- Closes either end of a vacuum switch bottle. One design should serve both ends.
- Datum: the cap's outer face, with depths measured into the bottle.
- Wall: an alumina tube, 64 mm outside and 54 mm inside, whose end face lies 13 mm deep. The joint is brazed in a furnace and must stay vacuum-tight after cooling by about 750 K.
- Fixed end: a copper stem with a spigot of 23.9 mm passes through, and its 30 mm shoulder seats 6 mm deep.
- Moving end: a plastic guide of 23.9 mm fits the same hole. A steel bellows, 26 mm inside and 36 mm outside, is brazed round it, also 6 mm deep.
- Load: the contacts press on the fixed end with 345 N.
- A sleeve slides over the bottle; nothing may stand out beyond 64 mm.
- 1200 a year.

Copper shrinks more than alumina. Over 750 K and a 61 mm joint the difference is about 10 × 10⁻⁶ × 750 × 61 = 0.5 mm, enough to crack the ceramic if a solid disc were brazed flat onto it. So the cap touches the tube only with the edge of a lip, 1 mm thick and 7 mm high. The furnace leaves the lip soft, and it bends as the disc draws in.

Oxygen-free copper suits the furnace and gives off little gas in the vacuum. The cap is round throughout, so it is turned and bored from bar.

The lip is 62 mm outside, which lands it on the tube's end face. It is still strong enough: 345 N over π × 61 × 1 = 192 mm² is 1.8 MPa.

The disc is 6 mm thick and 64 mm across, flush with the tube. Its 24 mm bore takes stem or guide, and its flat inner face takes the stem's shoulder or the bellows, so one part does for both ends. A 0.5 mm chamfer leads in from the inside.

The model, in build123d:

```python
"""Bottle cap."""

import math
from functools import cache
from build123d import *

BOTTLE_D = 64
END_CAP_T, END_CAP_BORE, SEAL_LIP_D, SEAL_LIP_T, SEAL_LIP_H = 6, 24, 62, 1, 7


def outline(points, plane=Plane.XY):
    """A closed sketch; a third number rounds that corner."""
    if sum(a[0] * b[1] - b[0] * a[1] for a, b in zip(points, points[1:] + points[:1])) < 0:
        points = points[::-1]
    corners = []
    for before, (x, y, *radius), after in zip(points[-1:] + points, points, points[1:] + points[:1]):
        p = Vector(x, y)
        a, b = ((Vector(*q[:2]) - p).normalized() for q in (before, after))
        if radius:
            r, half = radius[0], math.radians(a.get_angle(b)) / 2
            corners.append([p + a * (r / math.tan(half)), p + (a + b).normalized() * (r / math.sin(half) - r), p + b * (r / math.tan(half))])
        else:
            corners.append([p])
    edges = []
    for this, following in zip(corners, corners[1:] + corners[:1]):
        if len(this) == 3:
            edges.append(Edge.make_three_point_arc(*this))
        if (this[-1] - following[0]).length > 1e-6:
            edges.append(Edge.make_line(this[-1], following[0]))
    return plane * Face(Wire(edges))


def turned(profile, at=Location(), mode=Mode.ADD):
    """A body of revolution from (radius, height) corners."""
    revolve(at * outline(profile, Plane.XZ), Axis.Z.located(at), mode=mode)


@cache
def make_bottle_cap():
    """z points into the bottle. Only the edge of its thin, soft lip is brazed to the ceramic; the lip yields as the copper shrinks."""
    r, lip, edge = END_CAP_BORE / 2, SEAL_LIP_D / 2, END_CAP_T + SEAL_LIP_H
    with BuildPart() as cap:
        turned([(r, 0), (BOTTLE_D / 2, 0), (BOTTLE_D / 2, END_CAP_T), (lip, END_CAP_T), (lip, edge), (lip - SEAL_LIP_T, edge), (lip - SEAL_LIP_T, END_CAP_T),
                (r + 0.5, END_CAP_T), (r, END_CAP_T - 0.5)])
    return cap.part


result = make_bottle_cap()
```
